Two of these lie face to face at the wrist of an inflatable arm and join the forearm to the gripper's neck. One is welded to each side, and the pair must be lined up, joined for good, and still be partable when a gripper is replaced. From the middle of the joint, the forearm's end is an oval about 59 mm wide and 50 high, and the neck's is 62 by 52. A second tube lies beside the forearm, from 28 to 42 mm off the middle when it is vented, and out to about 94 mm when it is full. An open air spout 4.65 mm in diameter passes from the neck through the centre, into an 8 mm hole in the forearm's end, so the joint must also hold air at 0.5 bar. Cable ties 3.6 by 1.1 mm are on hand for lining up. The gripper's 1.6 kg load bends the joint with 1.7 N m. With two per arm, 40 are needed a year.

The joint needs a rim that can be welded, and later parted with heat, without touching either chamber's skin. A separate tab on each side gives that.

I cut both from heavy TPU-coated nylon, 0.8 mm thick, which holds a tie hole better than the thin chamber cloth. The body is 56 by 48 mm with 18 mm corners, just inside both ovals, so it hides in the crease between them. Over its 48 mm height, 1.7 N m becomes about 35 N of pull along the top weld. Air between the tabs adds up to 120 N (0.5 bar on 2410 mm²), or 0.7 N/mm round the 177 mm rim. Even if the 35 N fell on the top's 20 mm straight alone, the weld would carry about 2.5 N/mm there, and such welds bear about 6.6.

Three ears reach out to where a tie can be drawn. One stands at an upper corner, one lies 47 mm out, past the vented second tube, and one lies below. Each is 9 mm wide round a 4 mm hole. Three points fix the tabs' position while the rims are welded. The second tube, once full, swells over the ear at 47 mm and would press on the tie's head and cut tail, so that tie must be cut away after welding, before the tube is filled. The other two stand clear of it and can stay.

The 8 mm centre hole lets the spout through with room to spare. The forearm's air fills that room, so the rim weld, and each tab's weld to its chamber, must run all round without a gap. The tab stays flat, so laser cutting finishes it.

CAD program (FreeCAD, mm):

```python
"""Wrist tab."""

import FreeCAD as App
import Part
from FreeCAD import Vector

HEAVY = 0.8
WRIST_BORE = 8
WRIST_TAB, WRIST_EAR = (28, 24), 4.5  # its half sizes, and the radius of its ears
WRIST_EARS_AT = ((31, 22, 35), (-47, 6, 172), (-28, -28, 240))  # place and heading; the last two lie on the second tube's side
TIE_HOLE = 4


WRIST_EARS = [App.Placement(Vector(x, y, 0), App.Rotation(Vector(0, 0, 1), heading)) for x, y, heading in WRIST_EARS_AT]


def wrist_tab():
    """It lies in the crease between forearm and neck; only its tied corners come out. The ties hold the two tabs in
    register, and their rims are welded together."""
    half_x, half_y = WRIST_TAB
    tab = Part.makeBox(2 * half_x, 2 * half_y, HEAVY, Vector(-half_x, -half_y, 0))
    corners = [e for e in tab.Edges if e.BoundBox.ZLength > HEAVY / 2]
    tab = tab.makeFillet(half_y - 6, corners)

    root = -5 * WRIST_EAR
    low, high = Vector(0, -WRIST_EAR, 0), Vector(0, WRIST_EAR, 0)
    outline = Part.Wire([
        Part.makeLine(Vector(root, -WRIST_EAR, 0), low),
        Part.Arc(low, Vector(WRIST_EAR, 0, 0), high).toShape(),
        Part.makeLine(high, Vector(root, WRIST_EAR, 0)),
        Part.makeLine(Vector(root, WRIST_EAR, 0), Vector(root, -WRIST_EAR, 0)),
    ])
    ear = Part.Face(outline).extrude(Vector(0, 0, HEAVY))
    tab = tab.multiFuse([ear.transformed(place.toMatrix()) for place in WRIST_EARS]).removeSplitter()

    holes = [Part.makeCylinder(TIE_HOLE / 2, HEAVY, place.Base) for place in WRIST_EARS]
    holes.append(Part.makeCylinder(WRIST_BORE / 2, HEAVY))
    return tab.cut(holes)


result = wrist_tab()
Part.show(result)
```
